This housing carries a servo motor on its machine, holds the front bearing and encloses a holding brake. Stations run rearward from the mounting face; x is across, y up.
- Machine: spigot 130 j6 x 3.5; four holes of 11 on a circle of 165, at 45°. Screws come from behind and need 10 mm of free radius.
- Shaft seal 62 x 7 from station 1.5; bearing 72 x 17 from 11.5. A clamp ring with its face at 30.5 must press on the bearing only.
- Four M5 brake screws from the front on a circle of 82, on the x and y axes, with sealing washers seated at 9.5.
- Brake: up to 127.5 across, from 34.5 rearward.
- Next housing at 74.5: spigot 135 x 5 with an O-ring round it; M5 tie bolts at (±27.5, ±69.5) and (±69.5, ±27.5), heads of 10 with a flat of 9.6 seated at 20, 6.9 kN each; dowel of 4 at (39.5, -65.5).
- 120 Nm, 1.8 kN at the bearing, coolant. Width up to 175. 3,000 a year.

The flange is 12 thick and joins solid arms, where pressure casting would trap pores. A gravity die in A356 fills them soundly, and 3,000 a year pay for it. The die has a slide for each quarter of the body, which is 0.6 fuller at the flange for draft.

A square flange of 155 keeps the screw holes in its corners, inside the 175. Behind each hole a groove runs the body's whole length; at its narrowest, by the flange, it leaves 10.2 of radius for head and washer.

Seal and bearing seats are bored in line. The bearing hub has a wall of 5 and ends at 30.2, so the clamp ring stays 0.3 clear and presses only on the bearing. Between the front recess and the brake's room the floor is 5 thick.

Each tie bolt's head sits in a counterbore of 10.5 over a hole of 5.5. At 6.9 kN it presses with about 142 MPa, below the roughly 190 that A356 takes as cast. The dowel's hole is 4.2, for a slip fit.

The model, in CadQuery:

```python
"""Front housing."""

from math import atan2, cos, hypot, radians, sin, sqrt, tan
import cadquery as cq

FLANGE_T = 12
BAND_AT = 74.5
BODY, FLAT, SLOPE = 77, 30, 10
ARM, EDGE_R = 47.5, 1.2
PANEL, PANEL_DEPTH = 28, 1.1
GROOVE_R = 12
SWELL = 0.6  # the draft makes the front housing this much fuller at its parting line
AXIS_Z = BODY + SWELL
STOCK = 1.2  # machining stock on the gravity die castings
BLEND = 1.2
FLANGE_CORNER = 68
SPIGOT_D, SPIGOT_H = 130, 3.5
MOUNT_PCD, MOUNT_D = 165, 11
RECESS_R, RECESS_FLOOR, BOSS_R, BOSS_FACE, SEAL_BOSS_R = 58.5, 10, 50, 3, 33.5
TIE_A, TIE_B, TIE_BORE = 27.5, 69.5, 10.5
TIE_SEAT = 20
TIES = [(s * a, t * b) for a, b in ((TIE_A, TIE_B), (TIE_B, TIE_A)) for s in (1, -1) for t in (1, -1)]
FRONT_FIT = 135
FIT_L = 5
DOWEL_XY = (39.5, -65.5)
DOWEL_SLIP = 4.2
DOWEL_HOLE = 7
SEAL, SEAL_AT = (42, 62, 7), 1.5
FRONT_BEARING, FRONT_BEARING_AT = (35, 72, 17), 11.5  # 6207
FRONT_SHOULDER = FRONT_BEARING_AT + FRONT_BEARING[2]
SHOULDER_D, HUB_R, FRONT_FLOOR, FRONT_ROOM_R = 59, 41, 15, 63.8
RETAINER_AT, CLAMP_GAP = FRONT_SHOULDER + 2, 0.3
HUB_END = RETAINER_AT - CLAMP_GAP
BRAKE_PCD = 82
BRAKE_SCREW_SEAT = 8.5
SEALING_WASHER = (5.2, 9, 1)
M5_CLEAR = 5.5
M5_SEAT = 9.5


def lean(length, angle):
    return length * tan(radians(angle))


def turned_by(point, angle):
    a = radians(angle)
    return point[0] * cos(a) - point[1] * sin(a), point[0] * sin(a) + point[1] * cos(a)


def half_section(*points):
    """A closed outline of (radius, z) to revolve about z."""
    return cq.Wire.makePolygon([cq.Vector(r, 0, z) for r, z in points], close=True)


def revolved(section):
    return cq.Workplane("XZ").add(section).toPending().revolve(360, (0, 0, 0), (0, 1, 0))


def cross_section(z=0, grow=0, sink=0):
    """The body's outline at z: fuller all round by grow, with the arms' ends drawn in by sink."""
    half, arm = BODY + grow - sink, ARM + grow
    edge, groove = EDGE_R + grow, GROOVE_R - grow
    # the rounded edge at an arm's end
    y = arm - edge
    x = half - lean(y - FLAT, SLOPE) - edge / cos(radians(SLOPE))
    (x1, y1), (x2, y2), (x3, y3) = [
        (x + edge * cos(radians(a)), y + edge * sin(radians(a))) for a in (SLOPE, 45 + SLOPE / 2, 90)
    ]
    # the groove between two arms, round the mounting screw
    centre = MOUNT_PCD / 2 * cos(radians(45))
    root = centre - groove * cos(radians(45))
    end = centre + sqrt(groove**2 - (centre - arm) ** 2)
    # the two side panels, with walls at 45 degrees
    floor, wide = half - PANEL_DEPTH, PANEL - grow
    low = wide - PANEL_DEPTH
    panel = [(half, -wide), (floor, -low), (floor, low), (half, wide)]

    outline = cq.Workplane("XY", origin=(0, 0, z)).moveTo(end, -arm)
    for a in (0, 90, 180, 270):
        outline = outline.lineTo(*turned_by((x3, -y3), a)).threePointArc(turned_by((x2, -y2), a), turned_by((x1, -y1), a))
        for p in [(half, -FLAT), *(panel if a in (0, 180) else []), (half, FLAT), (x1, y1)]:
            outline = outline.lineTo(*turned_by(p, a))
        outline = (
            outline.threePointArc(turned_by((x2, y2), a), turned_by((x3, y3), a))
            .lineTo(*turned_by((end, arm), a))
            .threePointArc(turned_by((root, root), a), turned_by((arm, end), a))
        )
    return outline.wire().val()


def flange_outline(z, half):
    """Four sides that are flat in the middle and bow in to the corners."""
    knee, corner = half - lean(ARM - FLAT, SLOPE), FLANGE_CORNER + half - AXIS_Z
    # middle of the bow, which leaves the knee along the sloping side
    start = radians(90 + SLOPE)
    turn = (atan2(corner - ARM, corner - knee) - start) / 2
    reach = hypot(corner - knee, corner - ARM) / 2 / cos(turn)
    bow_x, bow_y = knee + reach * cos(start + turn), ARM + reach * sin(start + turn)

    outline = cq.Workplane("XY", origin=(0, 0, z)).moveTo(knee, -ARM)
    for a in (0, 90, 180, 270):
        for p in ((half, -FLAT), (half, FLAT), (knee, ARM)):
            outline = outline.lineTo(*turned_by(p, a))
        outline = outline.threePointArc(turned_by((bow_x, bow_y), a), turned_by((corner, corner), a))
        outline = outline.threePointArc(turned_by((bow_y, bow_x), a), turned_by((ARM, knee), a))
    wire = outline.wire().val()
    return wire.fillet2D(3, [v for v in wire.Vertices() if abs(abs(v.X) - abs(v.Y)) < 0.01])


def socket_outline(fit, face, way):
    """(radius, z) of the bore that takes a spigot, from the joint face inward."""
    return [(fit / 2 + 0.5, face), (fit / 2, face + way), (fit / 2, face + way * (FIT_L + 1))]


def drill_section(d, depth, point=140):
    """A blind hole from z = 0 downward, with the drill's point."""
    return half_section((0, 0), (d / 2, 0), (d / 2, -depth), (0, -depth - lean(d / 2, 90 - point / 2)))


def facing_down(z):
    """A workplane on a face at z that looks down."""
    return cq.Workplane(cq.Plane(origin=(0, 0, z), xDir=(1, 0, 0), normal=(0, 0, -1)))


MOUNTS = [turned_by((MOUNT_PCD / 2, 0), a) for a in (45, 135, 225, 315)]
BRAKE_SCREWS = [turned_by((BRAKE_PCD / 2, 0), a) for a in (0, 90, 180, 270)]
WASHER_SEAT = BRAKE_SCREW_SEAT + SEALING_WASHER[2]
FRONT_BORE = [(SEAL[1] / 2 + 0.5, SEAL_AT), (SEAL[1] / 2, SEAL_AT + 1), (SEAL[1] / 2, SEAL_AT + SEAL[2]), (SHOULDER_D / 2, SEAL_AT + SEAL[2]),
              (SHOULDER_D / 2, FRONT_BEARING_AT), (FRONT_BEARING[1] / 2, FRONT_BEARING_AT), (FRONT_BEARING[1] / 2, HUB_END - 0.5), (FRONT_BEARING[1] / 2 + 0.5, HUB_END)]


def front_casting():
    """Flange and brake housing as they leave the die, which parts behind the flange and has a slide for each quarter of the body."""
    top, nose, seat = BAND_AT + STOCK, -SPIGOT_H - STOCK, FRONT_FIT / 2 - STOCK
    flange = cq.Solid.makeLoft([flange_outline(-STOCK, AXIS_Z - 0.2), flange_outline(FLANGE_T, AXIS_Z)])
    cove = [cross_section(FLANGE_T + BLEND * rise, SWELL + BLEND * fuller, BLEND * fuller) for rise, fuller in ((0, 1), (0.3, 0.3), (1, 0))]
    body = cq.Solid.makeLoft([*cove, cross_section(top)], True)
    spigot = revolved(half_section((0, nose), (SPIGOT_D / 2 + STOCK, nose), (SPIGOT_D / 2 + STOCK + 0.2, -STOCK), (0, -STOCK)))

    # the recess inside the spigot, round the screw boss and the seal boss; this is cast solid, as the root of a riser, and bored out
    recess = half_section((SEAL_BOSS_R - 0.2, nose), (RECESS_R, nose), (RECESS_R - 1, RECESS_FLOOR), (BOSS_R + 1, RECESS_FLOOR), (BOSS_R, BOSS_FACE),
                          (SEAL_BOSS_R + 0.5, BOSS_FACE), (SEAL_BOSS_R, SEAL_AT - STOCK))
    recess = recess.fillet2D(2, [v for v in recess.Vertices() if v.X > BOSS_R - 1 and v.Z > 0])

    # the brake's room round the bearing hub
    bearing = FRONT_BEARING[1] / 2 - STOCK
    room = half_section((0, FRONT_BEARING_AT + STOCK), (bearing - 0.5, FRONT_BEARING_AT + STOCK), (bearing, HUB_END + STOCK),
                        (HUB_R, HUB_END + STOCK), (HUB_R + 0.8, FRONT_FLOOR), (FRONT_ROOM_R, FRONT_FLOOR), (FRONT_ROOM_R + 1.5, top - FIT_L - 1),
                        (seat - 0.2, top - FIT_L - 1), (seat, top), (0, top))
    room = room.fillet2D(2, [v for v in room.Vertices() if abs(v.Z - FRONT_FLOOR) < 0.01])

    boss = cq.Solid.makeCone(5.4, 4.8, HUB_END + STOCK - FRONT_FLOOR + 1)
    bosses = (
        cq.Workplane("XY", origin=(0, 0, FRONT_FLOOR - 1))
        .pushPoints(BRAKE_SCREWS)
        .eachpoint(lambda loc: boss.moved(loc), True)
    )
    return (
        cq.Workplane(flange)
        .union(cq.Workplane(body))
        .union(spigot)
        .cut(revolved(recess))
        .cut(revolved(room))
        .union(bosses)
    )


def make_front_housing():
    p = front_casting()
    # flange face and centring spigot
    p = p.cut(revolved(half_section((100, 0), (SPIGOT_D / 2, 0), (SPIGOT_D / 2, 0.7 - SPIGOT_H), (SPIGOT_D / 2 - 0.7, -SPIGOT_H), (BOSS_R, -SPIGOT_H), (BOSS_R, -9), (100, -9))))
    # seal seat and bearing seat
    p = p.cut(revolved(half_section((0, -9), (SEAL_BOSS_R + 2, -9), (SEAL_BOSS_R + 2, SEAL_AT), *FRONT_BORE, (BOSS_R, HUB_END), (BOSS_R, HUB_END + 2), (0, HUB_END + 2))))
    # joint face and socket for the next housing's spigot
    p = p.cut(revolved(half_section((100, BAND_AT), *socket_outline(FRONT_FIT, BAND_AT, -1), (60, BAND_AT - FIT_L - 1), (60, BAND_AT + 2), (100, BAND_AT + 2))))
    p = p.copyWorkplane(facing_down(0)).pushPoints(MOUNTS).cskHole(MOUNT_D, MOUNT_D + 2, 90, FLANGE_T + 0.5)
    p = p.copyWorkplane(facing_down(0)).pushPoints(TIES).cboreHole(M5_CLEAR, TIE_BORE, TIE_SEAT, BAND_AT)
    p = p.copyWorkplane(facing_down(BOSS_FACE)).pushPoints(BRAKE_SCREWS).cboreHole(M5_CLEAR, M5_SEAT, WASHER_SEAT - BOSS_FACE, HUB_END)
    return p.cut(revolved(drill_section(DOWEL_SLIP, DOWEL_HOLE)).translate((*DOWEL_XY, BAND_AT)))


result = make_front_housing()
```
